- Two of these hold chromatography columns level in an oven. Columns are changed by hand, without tools.
- Datum: the oven's rear wall, and the lower of two M3 screws that come through it, one 57 above the other.
- Column axes at heights 13, 41 and 66. Those 8 mm outside lie 32.8 ahead of the wall; thinner ones of 6.35 may lie anywhere at the same height.
- Columns weigh about 0.1 kg and must not rattle or turn as fittings are tightened by finger.
- The floor is at -11.8, with a rubber strip 2.5 high along the wall. The ceiling is at 75.8, the front panel 53 ahead.
- 15 to 60 °C, solvent vapour.
- 800 a year.

Tool-free changing calls for snap clips, and acetal springs well and stands solvent. The whole outline is one flat profile, so it is milled from 12 mm plate, faced to 11, with two M3 threads 8 deep in its back.

Each clip has two seats in line: 7.9 for the 8 mm column and, 9 behind it, 6.25 for the thin one. Both are 0.1 too small, so the upper jaw always presses. It is 5 thick and roots 28 behind the front seat: 3 x 2,800 x 115 x 0.1 / 28³ = 4.4 N. On the rear seat, 19 from the root, it is 14 N.

That stops rattling, but not turning. At a friction of 0.2 both holders together resist 2 x 2 x 0.2 x 4.4 x 4 = 14 N mm on an 8 mm column and 36 on a thin one, while fingers tighten a fitting with some 200. It would take 14 times the force, too much for a clip that opens by hand. So the user's other hand holds the column's end nut, 11 across flats, right beside the fitting. There 200 N mm is 200 / 5.5 = 36 N, less than the 200 / 4.2 = 48 N with which fingers turn the fitting's 8.4 head, so the column stays still. Without that hand it turns, so the writer of the oven's instructions is asked for this line: "Hold the column's end nut with one hand while you tighten or loosen its fitting with the other."

The mouth narrows to 7.2, so an 8 mm column opens the jaw by 0.8. A thin column, pushed through the 5.6 gap between the seats, opens it by 0.75 nearer the root and strains it most: 1.5 x 5 x 0.75 / 20.4² = 1.4 %, which acetal takes repeatedly. Slits of 4 above the two lower clips free their jaws; the top one is free already. The foot stays 0.3 above the rubber strip.

CAD program (OpenSCAD, mm):

```openscad
// Column holder. Its clips stop rattling; against turning, the user holds the column's end nut.
//
// x runs along the columns from the middle of the holder's thickness, y to the back, z up.
// The brief's datum lies at y = 98.79 (rear wall) and z = 38 (lower screw).

$fn = 96;

COVER_T = 1.21;
OVEN_Z = [25, 115];
OVEN_BACK = 100;
COLUMN_Y = 66;
COLUMN_Z = [51, 79, 104];
COLUMN_SCREW_Z = [38, 95];
CLIP_PRELOAD = 0.1;
CLIP_SEATS = [[COLUMN_Y, 8], [COLUMN_Y + 9, 6.35]];  // y, diameter
CLIP_GAP = 5.6;
CLIP_JAW = 5;
CLIP_SLIT = 4;
CLIP_ROOT = 94;
PITCH = 0.5;      // M3
TAP_DRILL = 2.5;  // M3
POINT = 1 / tan(59);  // of a 118 degree drill, for each mm of radius

back = OVEN_BACK - COVER_T;
t = 11;
eps = 0.01;

// A slot from x = 0 to its overall length.
module slot(length, width) {
    hull()
        for (x = [width / 2, length - width / 2])
            translate([x, 0]) circle(d = width);
}

// Blind thread up along z, drilled three pitches deeper.
module tapped(d, depth) {
    drill_depth = depth + 3 * PITCH;
    translate([0, 0, -eps]) cylinder(d = d, h = depth + eps);
    rotate_extrude()
        polygon([
            [0, 0],
            [TAP_DRILL / 2, 0],
            [TAP_DRILL / 2, drill_depth],
            [0, drill_depth + POINT * TAP_DRILL / 2]
        ]);
}

// The holder seen along the columns: y to the right, z up.
module profile() {
    bottom = OVEN_Z[0] + 4;
    top = COLUMN_Z[len(COLUMN_Z) - 1] + CLIP_GAP / 2 + CLIP_JAW;

    difference() {
        translate([COLUMN_Y - 9, bottom])
            square([back - COLUMN_Y + 9, top - bottom]);

        // a clip for each column: mouth with its lead-in, seats, and slits that free the upper jaw
        for (z = COLUMN_Z) {
            translate([COLUMN_Y, z]) {
                polygon([
                    [0, 3.6], [-4, 3.6], [-9, 4.8], [-9 - eps, 4.8],
                    [-9 - eps, -4.8], [-9, -4.8], [-4, -3.6], [0, -3.6]
                ]);
                slot(CLIP_ROOT - COLUMN_Y, CLIP_GAP);
            }
            for (seat = CLIP_SEATS)
                translate([seat[0], z]) circle(d = seat[1] - CLIP_PRELOAD);
        }
        for (i = [0 : len(COLUMN_Z) - 2])
            translate([CLIP_ROOT - 42, COLUMN_Z[i] + CLIP_GAP / 2 + CLIP_JAW + CLIP_SLIT / 2])
                slot(42, CLIP_SLIT);
    }
}

difference() {
    rotate([90, 0, 90])
        linear_extrude(height = t, center = true)
            profile();

    for (z = COLUMN_SCREW_Z)
        translate([0, back, z]) rotate([90, 0, 0]) tapped(3, 8);
}
```
